This is the lower half of a centrifugal coolant pump's chamber: it collects what the impeller throws out and turns it up into a riser, at up to 1.25 bar in gritty water-based coolant. Its joint face is the datum: above it lies a flat disc of 131.95 mm diameter with M5 threads at 61 mm radius (6, 120 and 240°) and the riser's 22 mm bore at 48 mm radius, 270°; below it turns an 86 mm impeller, clockwise from above, between 0.5 and 22.5 mm down, with an 18 mm washer and a screw head reaching 28 mm. The shaft can bend 0.7 mm sideways, the lower vanes need a running gap of 0.5 to 0.8 mm and a supply of coolant from beneath, and the whole must pass a 140 mm hole; 3,000 a year.

Sand-cast iron suits a spiral that a core can form, and 3,000 a year needs no die. The spiral's arcs grow from 47 to 51.5 mm radius in the direction of rotation and end in a pocket under the riser.

Joint, register and floor are turned in one chucking, because together they set the gap under the vanes. The floor lies 23.2 mm down, which leaves 0.7 mm. The chamber is at least 46 mm in radius, so the impeller has 3 mm of room for a 0.7 mm bend.

A 33 mm hole in the floor is the lower inlet. The casting is 29 mm deep, so the screw head stays 1 mm inside it. A 1.5 mm lip centres it on the disc. The rim is 137 mm across and 7 mm thick, with 2 mm bosses under the screws. The first hole, at 6°, allows only one position, with the pocket under the riser.

The part in CadQuery (millimetres):

```python
"""Volute."""

import math
import cadquery as cq

STOCK, DRAFT = 2.5, 1.5  # sand castings: machining stock, and draft in degrees
EDGE = 0.4  # the break on cut edges that a hand meets
CLEAR = {4: 4.5, 5: 5.5, 6: 6.6}
FOOT_DISC = 132
INLET_D = 33
RISER_Y = -48
RISER_BORE = 22
VOLUTE_D, VOLUTE_RIM, VOLUTE_LIP, VOLUTE_H, VOLUTE_WALL = 137, 7, 1.5, 29, 7
VOLUTE_SCREWS, VOLUTE_BOSS_H = (61, (6, 120, 240)), 2  # the first is out of step, so the volute fits one way only
CHAMBER_H, CHAMBER_D, SPIRAL = 23.2, 92, (47, 49.5, 51.5)  # the turned floor, and radii of the spiral's arcs


def turned(*corners):
    """A solid turned about Z from a half section (r, z)."""
    return cq.Workplane("XZ").polyline(corners).close().revolve(360, (0, 0, 0), (0, 1, 0))


def polar(radius, angle):
    return radius * math.cos(math.radians(angle)), radius * math.sin(math.radians(angle))


def spots(radius, angles):
    return [polar(radius, angle) for angle in angles]


def broken_rim(r, z):
    """(r, z) of a turned break between a face and a cast rim; it runs on past the skin."""
    return [(r - EDGE, z), (r + 1, z - EDGE - 1)]


def spiral(wall, cutwater=3):
    """The chamber's outline, widened by wall: it opens clockwise from the cutwater to the pocket under the riser."""
    a, b, c = SPIRAL
    end = RISER_Y - RISER_BORE / 2
    return (
        cq.Sketch()
        .arc((a + c - 2 * b, 0), a + wall, 180, 90)
        .arc((c - b, 0), b + wall, 0, 180)
        .segment((c + wall, 0), (c + wall, end + c))
        .arc((0, end + c), c + wall, 270, 90)
        .segment((0, end - wall), (a + c - 2 * b, -a - wall))
        .assemble()
        .push([(0, RISER_Y)])
        .circle(RISER_BORE / 2 + wall)
        .reset()
        .clean()
        .vertices(cq.selectors.NearestToPointSelector((-RISER_BORE / 2 - wall, RISER_Y, 0)))
        .fillet(cutwater)
        .reset()
    )


def drafted_spiral(wall, top, height):
    """The spiral from top downwards, narrowing by the draft, with a rounded lower edge."""
    inset = height * math.tan(math.radians(DRAFT))
    lower = spiral(wall - inset, 3 + inset).moved(cq.Location(cq.Vector(0, 0, -height)))
    return (
        cq.Workplane("XY", origin=(0, 0, top))
        .placeSketch(spiral(wall), lower)
        .loft(ruled=True)
        .faces("<Z")
        .edges()
        .fillet(2)
    )


def volute_chamber():
    top = VOLUTE_LIP + STOCK
    return drafted_spiral(0, top, top + CHAMBER_H - 2)  # cored


def volute_casting():
    top, (radius, angles) = VOLUTE_LIP + STOCK, VOLUTE_SCREWS
    casting = drafted_spiral(VOLUTE_WALL, 0, VOLUTE_H)
    for x, y in spots(radius + 5, angles):
        # room for the screw heads
        casting = casting.cut(
            cq.Workplane(obj=cq.Solid.makeCone(11, 10.2, VOLUTE_H, cq.Vector(x, y, -VOLUTE_RIM - VOLUTE_H)))
        )
    disc = turned((0, top), (0, -VOLUTE_RIM), (VOLUTE_D / 2 - 0.2, -VOLUTE_RIM), (VOLUTE_D / 2 + 0.1, top))
    casting = casting.union(disc.faces("<Z").edges().fillet(1.5))
    boss = (
        cq.Workplane("XY", origin=(radius - 1, 0, -VOLUTE_RIM - VOLUTE_BOSS_H))
        .placeSketch(cq.Sketch().rect(13, 12).vertices().fillet(5).reset())
        .extrude(VOLUTE_BOSS_H + 1, taper=-3)
    )
    for angle in angles:
        casting = casting.union(boss.rotate((0, 0, 0), (0, 0, 1), angle))
    return casting


r = CHAMBER_D / 2
face = cq.Workplane("XY", origin=(0, 0, VOLUTE_LIP))
volute = (
    volute_casting()
    .cut(volute_chamber())
    .cut(turned((0, -CHAMBER_H), (r, -CHAMBER_H), (r, 0), (FOOT_DISC / 2, 0), (FOOT_DISC / 2, VOLUTE_LIP),
                *broken_rim(VOLUTE_D / 2, VOLUTE_LIP), (70, 10), (0, 10)))
    .copyWorkplane(face)
    .pushPoints([(0, 0)])
    .hole(INLET_D)  # lower inlet
    .edges()
    .filter(lambda e: e.geomType() == "CIRCLE" and abs(e.radius() - INLET_D / 2) < 1e-4)
    .chamfer(EDGE)
    .copyWorkplane(face)
    .pushPoints(spots(*VOLUTE_SCREWS))
    .hole(CLEAR[5])
)

result = volute
```
